- Grips both ends of a GT2 belt, 6 mm wide and 2 mm pitch, in a pocket of a printed nylon carriage part. A technician must be able to free and refit the belt from above.
- Datum: pocket's floor, middle of its length, rail's centre line.
- Pocket: 29.6 long, open at the top. Upright wall at y = 6.74, where the belt's back lies, its teeth toward the pocket. The opposite wall is at y = 0.2 at the floor and leans away by 15 degrees going up.
- The belt stands on edge from z = 0.2 to 6.2; the ends meet in the middle.
- M3 threads below the floor at x = ±7, y = 2.5. Screw tips may not pass z = -5, where other parts clear closely.
- Pull on one end: 69 N at most.
- 200 a year.

The leaning wall asks for a wedge: two screws draw it down, and each millimetre down pushes it 0.27 mm against the belt. Its screw holes are 3.8 mm wide for M3, so it can move sideways as it sinks.

The upright face has 14 grooves at 2 mm pitch, 1.5 mm wide and 0.8 mm deep, seven for each belt end. At 69 N that is about 10 N a tooth. The wedge is 29 mm long, to drop into the pocket freely.

Its height is 7 mm. Right down on the floor it covers the whole belt, and the 12 mm screws then end exactly at z = -5.

Between the holes and the tooth grooves only 0.9 mm of material is left, and 0.7 mm at the back's lower edge. That is why the piece is milled from 6061, not printed. The toothed face is cut first, then the slanted back in tilted jaws.

The model, in build123d:

```python
"""Belt clamp. A toothed wedge: two screws draw it down the pocket's slant, and it squeezes the belt's ends against the far wall. Origin on its underside, on the rail's centre line; with the belt clamped, that is 1 above the pocket's floor."""

import math
from build123d import *

LEAD_IN = 0.3
M3_WIDE = 3.8
BELT_PITCH = 2
PULLEY_D = 12.22
LAND_Y = PULLEY_D / 2  # the far run's face between its teeth
CLAMP_L = 29
CLAMP_W = 6.2
CLAMP_H = 7
CLAMP_ANGLE = 15
CLAMP_GROOVES, CLAMP_GROOVE_W, CLAMP_GROOVE_DEPTH = 14, 1.5, 0.8  # for the GT2 tooth with its root fillets
CLAMP_SCREWS = ((-7, 2.5), (7, 2.5))


def wedge_section(z0, z1, face):
    """The belt clamp's (y, z) corners between two heights above its underside: upright at face, slanted behind."""
    back = [(LAND_Y - CLAMP_W - z * math.tan(math.radians(CLAMP_ANGLE)), z) for z in (z1, z0)]
    return [(face, z0), (face, z1), *back]


with BuildPart() as clamp:
    with BuildSketch(Plane.YZ):
        Polygon(*wedge_section(0, CLAMP_H, LAND_Y), align=None)
    extrude(amount=CLAMP_L / 2, both=True)
    chamfer(clamp.edges().filter_by(Axis.X).group_by(Axis.Y)[-1].sort_by(Axis.Z)[0], LEAD_IN)
    with BuildSketch(), Locations((0, LAND_Y)), GridLocations(BELT_PITCH, 0, CLAMP_GROOVES, 1):
        SlotOverall(2 * CLAMP_GROOVE_DEPTH, CLAMP_GROOVE_W, rotation=90)
    extrude(amount=CLAMP_H, mode=Mode.SUBTRACT)
    with Locations(*CLAMP_SCREWS):
        Hole(M3_WIDE / 2)

result = clamp.part
```
